Task: the rod between piston and tooling plate in a 16 mm air cylinder. Datum is the plate's rear face, which the rod's front end meets flat.

An M4 x 10 screw comes through the plate and reaches 8.2 mm into the rod; it is tightened to 2 N m while the rod is held in the 6 mm gap between plate and cylinder. The rod slides in an 8 mm bore with a lip seal, which is slipped on over the front end. At 40 mm a washer begins (1.2 mm thick, 5.3 mm hole), then the piston, 7.8 mm long with a 5 mm bore and a 0.8 mm countersink at its far end. Just ahead of the washer, a bumper's lip, 7 mm inside and 0.8 mm thick, must be trapped. The piston must run true and never come loose.

Thrust 201 N, pull 151 N, stop blows up to 1 kN. Compressed air may be damp. 10,000 a year.

Damp air and a lip seal call for a smooth surface that doesn't rust: 304 bar, turned at both ends, ground and polished to 7.95 mm.

The piston end is a 4.98 mm stud, ground true to the rod, so 0.02 mm of play centres the piston. A nut would add length behind the piston. Instead the stud's end has a 3.2 mm hollow and is flared into the countersink. The section round the hollow is 11.4 mm², so a 1 kN blow gives 88 MPa. A 5.2 mm collar centres the washer, and a 7 mm neck, 0.8 mm long, traps the bumper's lip.

At the front, two flats 6 mm apart take a spanner and leave 1 mm beside the M4 thread. They run out on 30 degree ramps within 4.7 mm of the end, so they stay in the 6 mm gap. The ramps and a 0.7 mm lead-in let the seal slide on unhurt.

CAD program (build123d, mm):

```python
"""Piston rod. The end that meets the plate on z = 0; at the bottom the piston's stud, its end flared."""

from math import radians, tan
from build123d import *

STROKE = 20
TRAVEL = STROKE + 0.5  # between the bumpers: no stack of tolerances leaves less than the stroke
GAP_RETRACTED = 6  # body to plate
ROD_D = 8
M4 = 4
M4_DRILL = 3.3
M4_MOUTH = 4.4
DRILL_POINT = 140
SEAL_LEAD_ANGLE = 30
RING_GROOVE_W = 1.1
FRONT_RING_DEPTH = 2.5
SEAT_PLAY = 0.1  # between a ring's groove and what it retains, so that the ring always springs in
COLLAR_FLANGE, COLLAR_SPIGOT = 4.9, 2.9
FRONT_SEAT_DEPTH = FRONT_RING_DEPTH + RING_GROOVE_W + SEAT_PLAY + COLLAR_FLANGE
PISTON_ROD_D = ROD_D - 0.05
ROD_FLATS = 6
ROD_FLATS_L = 3
ROD_THREAD_DEPTH, ROD_DRILL_DEPTH = 10, 11.6
ROD_LEAD = 0.7  # passes the rod seal
PISTON_BORE = 5  # H7
MAGNET_T = 2.5
HUB_L = MAGNET_T + 0.2
WASHER_HOLE_D = 5.3
WASHER_T = 1.2
PISTON_LAND = 1.5
PISTON_GROOVE_W = 2.1
PISTON_L = HUB_L + 2 * PISTON_LAND + PISTON_GROOVE_W
STUD_D, STUD_L = PISTON_BORE - 0.02, WASHER_T + PISTON_L  # ground true to the rod, it centres the piston
WASHER_SEAT_D, WASHER_SEAT_L = WASHER_HOLE_D - 0.1, WASHER_T - 0.2
FLARE_H, FLARE_BORE, FLARE_BORE_DEPTH = 0.8, 3.2, 1.5  # the stud's hollow end is flared into the piston's countersink
BUMPER_T = 2
LIP_D, LIP_T = 7, 0.8  # the bumper's lip and its groove
COLLAR_L = COLLAR_FLANGE + COLLAR_SPIGOT
COLLAR_X = -FRONT_SEAT_DEPTH + COLLAR_FLANGE  # the collar's outer face, from the cylinder's front face, with its flange on its step
PISTON_ROD_L = GAP_RETRACTED + TRAVEL - COLLAR_X + COLLAR_L + BUMPER_T  # plate to magnet washer


def taper(length, angle=SEAL_LEAD_ANGLE):
    """Radial size of a lead-in of that length."""
    return length * tan(radians(angle))


def turned(outline):
    """The solid that a half section of (radius, z) points sweeps about Z."""
    with BuildPart() as solid:
        with BuildSketch(Plane.XZ):
            Polygon(*outline, align=None)
        revolve(axis=Axis.Z)
    return solid.part


def drilled(d, depth, mouth=0, thread=None):
    """A blind hole below z = 0 that ends in the drill's point; thread: (diameter, depth) of a wider first part."""
    wide, deep = thread or (d, 0)
    wall = [(mouth / 2, 0), (wide / 2, (wide - mouth) / 2)] if mouth else [(wide / 2, 0)]
    if thread:
        wall += [(wide / 2, -deep), (d / 2, -deep)]
    return turned([(0, 0), *wall, (d / 2, -depth), (0, -depth - d / 2 / tan(radians(DRILL_POINT / 2)))])


r, stud, shoulder, tip = PISTON_ROD_D / 2, STUD_D / 2, -PISTON_ROD_L, -PISTON_ROD_L - STUD_L
flat, ramp = ROD_FLATS / 2, ROD_D - ROD_FLATS
thread = drilled(M4_DRILL, ROD_DRILL_DEPTH, M4_MOUTH, (M4, ROD_THREAD_DEPTH))
hollow = drilled(FLARE_BORE, FLARE_BORE_DEPTH, FLARE_BORE + 2 * FLARE_H)
with BuildPart() as rod:
    with BuildSketch(Plane.XZ):
        Polygon((0, 0), (0, tip), (PISTON_BORE / 2 + FLARE_H, tip), (stud, tip + FLARE_H + PISTON_BORE / 2 - stud),
                (stud, shoulder - WASHER_SEAT_L), (WASHER_SEAT_D / 2, shoulder - WASHER_SEAT_L), (WASHER_SEAT_D / 2, shoulder),
                (LIP_D / 2, shoulder), (LIP_D / 2, shoulder + LIP_T),
                (r, shoulder + LIP_T), (r, -ROD_LEAD), (r - taper(ROD_LEAD), 0), align=None)
    revolve(axis=Axis.Z)
    add(thread, mode=Mode.SUBTRACT)
    with Locations(Plane((0, 0, tip), z_dir=(0, 0, -1))):
        add(hollow, mode=Mode.SUBTRACT)
    # spanner flats; they run out on a ramp, over which the rod seal's lip rides unhurt
    with BuildSketch(Plane.XZ):
        Polygon((flat, 0), (flat, -ROD_FLATS_L), (flat + taper(ramp), -ROD_FLATS_L - ramp), (flat + taper(ramp), 0), align=None)
        mirror(about=Plane.YZ)
    extrude(amount=ROD_D, both=True, mode=Mode.SUBTRACT)

result = rod.part
```
